An electric actuator raises a mower's cutting deck by pushing on a bolt held between two levers. This is the outer one; it hands its share of the torque to a cross tube. Positions are from the pivot axis, with the deck raised.

- Pivot: a pin of 11.94 mm.
- Actuator bolt: M8, 13.8 mm ahead and 55.3 mm above.
- Cross tube: 25.4 mm outside diameter, 35.9 mm ahead and 98.7 mm above, to be joined rigidly.
- Load: half of the actuator's 1,500 N, acting up to 57 mm from the pivot.
- Motion: 54° of slow swing.
- Wet grass and mud, hosed down.
- Quantity: 800 a year.

Three holes almost in a line suit a straight bar. It is laser cut from 6.35 mm S235 plate and welded to the tube.

The bar is 140 mm long and widens from 34 mm at the pivot to 36 mm at the tube. The actuator's hole lies 6 mm off the centre line, and the bar is wide enough to leave over 7 mm of steel beside it.

The tube's hole is 25.6 mm and leaves a 5.2 mm ring, which is the weakest section. The torque is 750 N × 57 mm = 43 N m, and the ring's modulus is about 880 mm³, so the stress is 49 MPa. The end is rounded round the tube, so the ring keeps its width for the weld.

The pivot hole is 12.2 mm and the actuator's 8.2 mm; both bolt and pin pass with a little clearance after welding.

The model, in build123d:

```python
"""Outer lever."""

import math
from functools import cache
from build123d import *

HEAVY = 6.35
TUBE_WALL = 2
LINK_R = 57
LINK_ANGLE = 104
CROSS_R = 105
CROSS_ANGLE = 110
CROSS_TUBE = (25.4, TUBE_WALL)
PIN_HOLE = 12.2


def polar(centre, r, angle):
    return centre[0] + r * math.cos(math.radians(angle)), centre[1] + r * math.sin(math.radians(angle))


def side(y):
    """A sketch plane in (x, z); it extrudes toward -y."""
    return Plane.XZ.offset(-y)


def profile(*corners):
    """A face through corners (u, v), or (u, v, radius) where the corner is rounded."""
    points, ends = [Vector(c[0], c[1]) for c in corners], []
    for k, p in enumerate(points):
        r = corners[k][2] if len(corners[k]) > 2 else 0
        back, on = (points[k - 1] - p).normalized(), (points[(k + 1) % len(points)] - p).normalized()
        half = math.radians(back.get_angle(on)) / 2
        ends.append((p + back * (r / math.tan(half)), p + (back + on).normalized() * (r / math.sin(half) - r), p + on * (r / math.tan(half))) if r else (p, None, p))
    edges = []
    for k, (a, middle, b) in enumerate(ends):
        if (a - ends[k - 1][2]).length > 1e-6:
            edges.append(Edge.make_line(ends[k - 1][2], a))
        if middle is not None:
            edges.append(Edge.make_three_point_arc(a, middle, b))
    return Face(Wire(edges))


LINK = polar((0, 0), LINK_R, LINK_ANGLE)  # the link pin and the cross tube, from their lever's pivot
CROSS = polar((0, 0), CROSS_R, CROSS_ANGLE)


@cache
def make_outer_lever():
    with BuildPart() as lever:
        with BuildSketch(side(HEAVY / 2)):
            with Locations(Pos(*polar((0, 0), CROSS_R / 2 + 1, CROSS_ANGLE)) * Rot(0, 0, CROSS_ANGLE)):
                add(profile((-CROSS_R / 2 - 18, -17, 7), (CROSS_R / 2 + 17, -18, 17), (CROSS_R / 2 + 17, 18, 17), (-CROSS_R / 2 - 18, 17, 7)))
            Circle(PIN_HOLE / 2, mode=Mode.SUBTRACT)
            with Locations(LINK):
                Circle(4.1, mode=Mode.SUBTRACT)
            with Locations(CROSS):
                Circle(CROSS_TUBE[0] / 2 + 0.1, mode=Mode.SUBTRACT)
        extrude(amount=HEAVY)
    return lever.part


result = make_outer_lever()
```
